- One arm tube of a hexacopter, from the fork's node to a motor pod; 2,400 a year.
- Datum: the inner end. The shoulders it butts against are 402 mm apart.
- Inner end: bonded in an eight-sided hole, 24.4 mm wide and 28.4 mm high with 6.1 mm off each corner at 45°, which holds it over the first 20 mm. Rivet, 4 mm, from below at 6 mm.
- Outer end: the pod's plug, 30 mm long, will be made to suit the bore. Rivet, 4 mm, from below at 390 mm.
- The motor's axis lies 56.4 mm beyond the outer end. It lifts with 46 N and has about 0.5 kg round it.
- Rotors hover at 35.5 to 40 Hz. The arm's bending must not lie there.
- Inside run two leads of 2.8 mm and one of 2 mm, with slack.

Frequency decides this tube. The hole fixes the outside at 24 × 28 mm with glue, so only wall and material are left.

In aluminium a 0.8 mm wall gives I = 7,040 mm⁴. Over the free 438 mm that is 17 N/mm, and with 0.5 kg about 30 Hz on a rigid root, lower on a real one. On the same rigid root a 1.5 mm wall would give about 39 Hz, in the hover band.

The thin wall is strong enough: 46 N × 438 mm over a section modulus of 503 mm³ makes 40 MPa, about a quarter of what 6063-T6 yields at.

So thin a section is cold-drawn from round tube, then sawn to 402 mm. Two 4.1 mm holes are drilled in a jig, in the lower face only. The ends and holes are brushed, because the leads rub there.

The model, in build123d:

```python
"""Branch. z runs outward from the inner end, and y is up."""

import math
from build123d import *

RIVET_HOLE = 4.1
NODE_FACE = 28
FERRULE_SEAT_L = 12
FERRULE_RIVET = 22
BRANCH, BRANCH_WALL, BRANCH_L = (24, 28, 6), 0.8, 402  # cold-drawn tube, EN 754-8
BRANCH_FROM = NODE_FACE - FERRULE_SEAT_L
POD_RIVET = 12  # from the branch's end, underneath
UP = (Align.CENTER, Align.CENTER, Align.MIN)


def both(half):
    """The corners of a symmetric outline from those at +x."""
    return [*half, *((-x, *rest) for x, *rest in half[::-1])]


def outline(corners, inset=0.0, plane=Plane.XY):
    """A face through corners (x, y) or (x, y, radius), given anticlockwise, with its edges moved in by inset."""
    points, turns, edges = [Vector(c[:2]) for c in corners], [], []
    for k, point in enumerate(points):
        into, out = (point - points[k - 1]).normalized(), (points[(k + 1) % len(points)] - point).normalized()
        turn = math.atan2(into.cross(out).Z, into.dot(out))
        corner = point + (Vector(-into.Y, into.X) - into * math.tan(turn / 2)) * inset
        radius = corners[k][2] - inset * math.copysign(1, turn) if any(corners[k][2:]) else 0
        reach = radius * math.tan(abs(turn) / 2)
        turns.append((corner - into * reach, into, corner + out * reach))
    for k, (start, way, end) in enumerate(turns):
        edges.append(Edge.make_line(turns[k - 1][2], start))
        if (end - start).length > 1e-6:
            edges.append(Edge.make_tangent_arc(start, way, end))
    return plane * Face(Wire(edges))


def octagon(width, height, corner):
    return both([(width / 2 - corner, -height / 2), (width / 2, corner - height / 2), (width / 2, height / 2 - corner),
                 (width / 2 - corner, height / 2)])


with BuildPart() as branch:
    extrude(outline(octagon(*BRANCH)) - outline(octagon(*BRANCH), BRANCH_WALL), BRANCH_L, dir=(0, 0, 1))
    with Locations(Plane.XZ * Pos(0, FERRULE_RIVET - BRANCH_FROM), Plane.XZ * Pos(0, BRANCH_L - POD_RIVET)):
        Cylinder(RIVET_HOLE / 2, BRANCH[1], align=UP, mode=Mode.SUBTRACT)

result = branch.part
```
